A servo motor's power socket stands on this box, above the housing. Datum: the housing's flat top, at the centre of the box; y runs rearward.
- Housing: flat strip 50 wide; M3 threads at x ±12.8, y ±6. A grommet flange 19 x 12 sits at y 7.5, and an earth screw with an 8 mm washer at y -8.5. Both must be reached from above.
- Seal below: 2 mm rubber sheet, 41.5 square outside and 33 inside, worked at 1.6.
- Socket: flange 39 square, M3 screws 30 apart both ways, back 26 in diameter reaching 9 below the flange. Its own 2 mm gasket, 33 in bore, also works at 1.6.
- Inside, four 2.2 mm leads lie in flat loops of about 7 mm radius, up to 15 above the housing.
- The socket's seat may be at most 33 high. Coolant outside. 12,000 a year.

It is a small open box with bosses inside, so a die casting in A380, with only the holes drilled and tapped.

The outside is 40.5 square and the socket's seat is 27.2 high. The socket's back then ends 19.8 above the housing, over the lead loops. The well is 34 square, with a boss in each corner for the socket's screws.

The screws to the housing stand on the 4.7 mm floor inside the box. They are within the gasket, so they need no seals of their own. A window 19.4 x 28 between them clears the grommet and the earth screw.

Both gaskets are protected from overtightening. Below, a 32 mm square land stands 1.6 proud inside the rubber and meets the housing. On top, a collar 1.6 high round each thread meets the socket's flange.

The model, in CadQuery:

```python
"""Pedestal."""

import math
import cadquery as cq

DRAFT = 1
CORE_DRAFT = 2
BLEND = 0.6
GASKET_GAP = 1.6
PEDESTAL_W = 40.5
PEDESTAL_H = 27.2
PEDESTAL_CORNER = 3
PEDESTAL_LAND, PEDESTAL_FLOOR = 32, 4.7
PEDESTAL_SCREWS, PEDESTAL_WINDOW = (25.6, 12), (19.4, 28, 4)
WELL_W = 34
WELL_BOSS_D = 7.5
STOP_D = 5  # collars round the socket's screws set the gasket's squeeze
SOCKET_HOLES = 30
SOCKET_TAP_DEPTH = 9
PITCH = {3: 0.5, 4: 0.7, 5: 0.8, 6: 1.0}
CLEARANCE = {3: 3.4, 4: 4.5}


def tan(angle):
    return math.tan(math.radians(angle))


def corners(w, h):
    return [(w / 2, h / 2), (-w / 2, h / 2), (-w / 2, -h / 2), (w / 2, -h / 2)]


def drill_depth(d, thread_l):
    """Full-diameter depth of the hole under a blind thread."""
    return thread_l + 3 * PITCH[d]


def rounded_rect(w, h, r):
    return cq.Sketch().rect(w, h).vertices().fillet(r)


def blind_thread(d, thread_l):
    """A blind tapped hole that runs from the origin toward -z."""
    core, floor = (d - PITCH[d]) / 2, drill_depth(d, thread_l)
    return (
        cq.Workplane("XZ")
        .polyline([(0, 0), (d / 2, 0), (d / 2, -thread_l), (core, -thread_l), (core, -floor), (0, -floor - core * tan(20))])
        .close()
        .revolve(360, (0, 0, 0), (0, 1, 0))
    )


def downward(z):
    return cq.Plane(origin=(0, 0, z), xDir=(1, 0, 0), normal=(0, 0, -1))


def socket_well(z, depth):
    """The opening under a socket, from z down: a square with a screw boss in each corner."""
    plan = (
        cq.Sketch()
        .rect(WELL_W, WELL_W)
        .parray(SOCKET_HOLES / math.sqrt(2), 45, 360, 4)
        .circle(WELL_BOSS_D / 2, mode="s")
        .reset()
        .vertices()
        .fillet(1.2)
    )
    return cq.Workplane(downward(z)).placeSketch(plan).extrude(depth, taper=CORE_DRAFT)


def socket_stop():
    """A collar round a screw, on which the socket's flange lands."""
    return cq.Solid.makeCone(STOP_D / 2, STOP_D / 2 - 0.15, GASKET_GAP)


def at_socket_holes(shape, z):
    return (
        cq.Workplane("XY", origin=(0, 0, z))
        .pushPoints(corners(SOCKET_HOLES, SOCKET_HOLES))
        .eachpoint(lambda loc: shape.moved(loc), useLocalCoordinates=True)
    )


def pedestal_casting():
    top = PEDESTAL_H
    casting = (
        cq.Workplane("XY", origin=(0, 0, GASKET_GAP))
        .placeSketch(rounded_rect(PEDESTAL_W, PEDESTAL_W, PEDESTAL_CORNER))
        .extrude(top - GASKET_GAP, taper=DRAFT)
    )
    # the land inside the gasket sets its squeeze
    land = (
        cq.Workplane(downward(GASKET_GAP))
        .placeSketch(rounded_rect(PEDESTAL_LAND, PEDESTAL_LAND, PEDESTAL_CORNER))
        .extrude(GASKET_GAP, taper=5)
    )
    casting = (
        casting.union(land)
        .cut(socket_well(top, top - PEDESTAL_FLOOR))
        .edges()
        .filter(lambda e: abs(e.Center().z - PEDESTAL_FLOOR) < 0.01)
        .fillet(BLEND)
    )
    window = (
        cq.Workplane("XY")
        .placeSketch(rounded_rect(*PEDESTAL_WINDOW))
        .extrude(PEDESTAL_FLOOR, taper=-4.5)
    )
    return casting.cut(window).union(at_socket_holes(socket_stop(), top))


screw_holes = (
    cq.Workplane("XY")
    .pushPoints(corners(*PEDESTAL_SCREWS))
    .circle(CLEARANCE[3] / 2)
    .extrude(PEDESTAL_H)
)

pedestal = (
    pedestal_casting()
    .cut(at_socket_holes(blind_thread(3, SOCKET_TAP_DEPTH).val(), PEDESTAL_H + GASKET_GAP))
    .cut(screw_holes)
)

result = pedestal
```
